This is the visible forearm of a 6 kg robot: it links the rolling hub at the elbow with the wrist fork. Two concentric drive shafts, Ø18 outside, spin inside it. Take the fork's face as zero.

At 0 the fork has a Ø112 face with twelve M4 threads on Ø101.5, starting at 15°. At 264 mm the hub has a Ø120 face with twelve M5 threads on Ø106, also from 15°. Each joint has a Ø4 dowel on its bolt circle at 30°.

The hub centres the joint with a Ø80 spigot, 6 long. At the fork, a Ø80 bearing carrier for the shafts must enter by 7 mm and stop against a shoulder.

A 3 g stop bends the hub end with 210 N m; at rest it is 70. Sag counts, because the arm must repeat within 0.1 mm. So does weight, since the shoulder lifts it. 200 a year.

Both ends must be round, square and in line for the shafts, so the piece is turned, from 6061-T6. It is then drilled and painted.

The body is Ø92 with a Ø78 bore, a 7 mm wall. The screws decide the outside: the M4 heads on Ø101.5 reach in to R47.25, which leaves 1.25 mm beside the tube. The bore is just under the Ø80 pilots, so each pilot, 7 deep, ends in a 1 mm shoulder, and the front one stops the bearing carrier.

Stress is low: 210,000 / 36,900 = 5.7 MPa at 3 g. At rest the tube bends by 70,000 × 264 / (70,000 × 1.7 million) = 0.00016 rad, or under 0.1 mm at the payload. This sag is steady, so it doesn't spoil repeatability.

The flanges are 9 mm thick in front and 7 behind. Clearance holes for the screws open toward the waist, so both joints are tightened from outside. The reamed dowel holes lie midway between screws.

CAD program (FreeCAD, mm):

```python
"""Forearm tube."""

import math
import FreeCAD as App
import Part
from FreeCAD import Vector

FOREARM_LENGTH = 640
Z = Vector(0, 0, 1)
CLEAR = {2.5: 2.9, 3: 3.4, 4: 4.5, 5: 5.5, 6: 6.6, 8: 9, 10: 11, 12: 13.5}
SMALL_DOWEL = (4, 10)
UPPER_X = (-143, 74)
NOSE_X = FOREARM_LENGTH + UPPER_X[0]
HUB_D = 120
HUB_X = (NOSE_X - 26, NOSE_X - 1.5)
FOREARM_D, FOREARM_BORE, FOREARM_PILOT = 92, 78, 80
FORK_END, FRONT_FLANGE, REAR_FLANGE = 207, (112, 9), 7
REAR_PCD, FRONT_PCD, FLANGE_SCREWS, FLANGE_DOWEL = 106, 101.5, 12, 30
CARRIER_HALF = 7


def polar(r, angle):
    return r * math.cos(math.radians(angle)), r * math.sin(math.radians(angle))


def ring(z, pcd, count, start=0):
    """Points on a bolt circle about Z."""
    return [Vector(*polar(pcd / 2, start + 360 * k / count), z) for k in range(count)]


def drilled(mouths, way, d, depth):
    """Holes of one size. They start at their mouths and run along way."""
    return [Part.makeCylinder(d / 2, depth, m, way) for m in mouths]


def section(*corners, lead):
    """The half section of a turned piece from its corners (diameter, z), given anticlockwise; square outer corners get the lead-in chamfer."""
    points, out = [Vector(d / 2, 0, z) for d, z in corners], []
    for before, here, after in zip(points[-1:] + points, points, points[1:] + points[:1]):
        a, b = (here - before).normalize(), (after - here).normalize()
        size = min(lead, (here - before).Length / 3, (after - here).Length / 3)
        out += [here - a * size, here + b * size] if a.x * b.z - a.z * b.x > 0.99 else [here]
    return out


TUBE_END = HUB_X[0] - FORK_END
WAIST = (FRONT_FLANGE[1], TUBE_END - REAR_FLANGE)
FOREARM_TUBE = section((FOREARM_PILOT, 0), (FRONT_FLANGE[0], 0), (FRONT_FLANGE[0], WAIST[0]), (FOREARM_D, WAIST[0]), (FOREARM_D, WAIST[1]), (HUB_D, WAIST[1]), (HUB_D, TUBE_END),
                       (FOREARM_PILOT, TUBE_END), (FOREARM_PILOT, TUBE_END - CARRIER_HALF), (FOREARM_BORE, TUBE_END - CARRIER_HALF), (FOREARM_BORE, CARRIER_HALF),
                       (FOREARM_PILOT, CARRIER_HALF), lead=0.4)

# fork screws
holes = drilled(ring(WAIST[0], FRONT_PCD, FLANGE_SCREWS, 15), -Z, CLEAR[4], FRONT_FLANGE[1])
# hub screws
holes += drilled(ring(WAIST[1], REAR_PCD, FLANGE_SCREWS, 15), Z, CLEAR[5], REAR_FLANGE)
# fork dowel
holes += drilled(ring(WAIST[0], FRONT_PCD, 1, FLANGE_DOWEL), -Z, SMALL_DOWEL[0], FRONT_FLANGE[1])
# hub dowel
holes += drilled(ring(WAIST[1], REAR_PCD, 1, FLANGE_DOWEL), Z, SMALL_DOWEL[0], REAR_FLANGE)

profile = Part.Face(Part.makePolygon(FOREARM_TUBE + FOREARM_TUBE[:1]))
piece = profile.revolve(Vector(0, 0, 0), Z, 360)

result = piece.cut(holes)
Part.show(result)
```
